Pushed and turned by hand, this shaft carries a dryer's knob and turns the timer's cam piece. Positions run forward from the back of the timer's housing: the floor's front face is at 2 mm and has a 6.8 mm hole; the cam piece reaches from 3.9 to 36 mm, with a round bore that narrows from 9.0 to 8.55 mm at 27 mm, then a flatted one from 6.7 to 6.5 mm; and the knob needs a 6.35 mm shaft, 4.75 mm over the flat, up to 53 mm. The end takes 100 N inward and 50 N sideways, the torque reaches 1 N m, the shaft must not rattle in the cam piece, and 300,000 are made a year.

I mould it in PA6 with 30 % glass, which is stiff enough and needs no machining of the flat. The mould parts along the axis, so the knob's seat has no draft and grips over its whole length.

The side load is worst where the shaft leaves the cam piece, 17 mm from the end. The flatted section's modulus is about 15 mm³, so 50 × 17 / 15 ≈ 57 MPa, which the material bears.

Behind the flat the shaft widens to an 8.4 mm barrel that follows the round bore, cored 4 mm across to keep the wall even. An 11 mm flange takes the push on the floor: 100 N over 59 mm² is 1.7 MPa. The barrel's shoulder catches the cam piece when the knob is pulled. A 6.6 mm journal turns in the floor.

Four crush ribs, 5 mm long, stand about 0.05 mm proud of the flatted bore and take up its play.

The model, in FreeCAD:

```python
"""Knob shaft. Its flat turns the camstack."""

import FreeCAD as App
import Part
from FreeCAD import Vector
from math import cos, radians, sin, tan

FACE_Z = 33
WALL, CORE_DRAFT = 2, 0.6
SLIP_FIT = 0.15
PRESS_FIT = 0.09
END_PLAY = 0.3
JOURNAL_Z = 0.6
SHAFT_D, SHAFT_OVER_FLAT, SHAFT_OUT = 6.35, 4.75, 20
FLAT_X = SHAFT_OVER_FLAT - SHAFT_D / 2
BARREL_D, BARREL_Z, JOURNAL_D, FLANGE_D, CORE_D = 8.4, 27, 6.6, 11, 4
RIB_L, RIB_R = 5, 0.8  # four crush ribs take up its play in the hub
HUB_OUT = 3
CAM_Z = 3.9


def polar(r, angle):
    return r * cos(radians(angle)), r * sin(radians(angle))


def rounded(corners):
    """A face from corners (x, z) or (x, z, radius), anticlockwise. The last corner is sharp."""
    points = [Vector(c[0], 0, c[1]) for c in corners]
    edges = []
    start = points[-1]
    for i, corner in enumerate(corners):
        p = points[i]
        if len(corner) == 2:
            edges.append(Part.LineSegment(start, p).toShape())
            start = p
            continue
        r = corner[2]
        back = (points[i - 1] - p).normalize()
        ahead = (points[i + 1] - p).normalize()
        half = back.getAngle(ahead) / 2
        arc_start = p + back * (r / tan(half))
        arc_mid = p + (back + ahead).normalize() * (r / sin(half) - r)
        arc_end = p + ahead * (r / tan(half))
        edges.append(Part.LineSegment(start, arc_start).toShape())
        edges.append(Part.Arc(arc_start, arc_mid, arc_end).toShape())
        start = arc_end
    return Part.Face(Part.Wire(edges))


def drafted_pin(r, length, base):
    """A round pin that narrows upwards by the core draft."""
    return Part.makeCone(r, r - length * tan(radians(CORE_DRAFT)), length, base)


def shaft_cores():
    """The long core in the barrel and the pit in the tip."""
    core = drafted_pin(CORE_D / 2, BARREL_Z - WALL - JOURNAL_Z, Vector(0, 0, JOURNAL_Z))
    pit = Part.makeCone(0.4, 0.8, 0.5, Vector(0, 0, FACE_Z + SHAFT_OUT - 0.5))
    return core.fuse(pit)


tip = FACE_Z + SHAFT_OUT
proud = (SLIP_FIT + PRESS_FIT) / 2 + (FACE_Z + HUB_OUT - BARREL_Z) * tan(radians(CORE_DRAFT))
rear = BARREL_D / 2 + (BARREL_Z - CAM_Z) * tan(radians(CORE_DRAFT))

profile = rounded([
    (0, JOURNAL_Z), (JOURNAL_D / 2 - 0.4, JOURNAL_Z), (JOURNAL_D / 2, JOURNAL_Z + 0.4), (JOURNAL_D / 2, WALL + END_PLAY),
    (FLANGE_D / 2, WALL + END_PLAY), (FLANGE_D / 2, CAM_Z - END_PLAY), (rear, CAM_Z - END_PLAY), (BARREL_D / 2, BARREL_Z),
    (SHAFT_D / 2, BARREL_Z), (SHAFT_D / 2, tip - 1.6, 2), (SHAFT_D / 2 - 0.9, tip, 0.5), (0, tip),
])
shaft = profile.revolve(Vector(0, 0, 0), Vector(0, 0, 1), 360)

flat_corners = [(FLAT_X, BARREL_Z), (SHAFT_D, BARREL_Z), (SHAFT_D, tip), (FLAT_X - 0.4, tip), (FLAT_X, tip - 0.8)]
flat_points = [Vector(x, -SHAFT_D, z) for x, z in flat_corners]
flat = Part.Face(Part.makePolygon(flat_points + flat_points[:1])).extrude(Vector(0, 2 * SHAFT_D, 0))

rib_centres = []
for side in (-1, 1):
    rib_centres += [(FLAT_X + proud - RIB_R, 2 * side), polar(SHAFT_D / 2 + proud - RIB_R, 140 * side)]
ribs = [drafted_pin(RIB_R, RIB_L, Vector(x, y, BARREL_Z)) for x, y in rib_centres]

result = shaft.cut(flat).multiFuse(ribs).cut(shaft_cores()).removeSplitter()
Part.show(result)
```
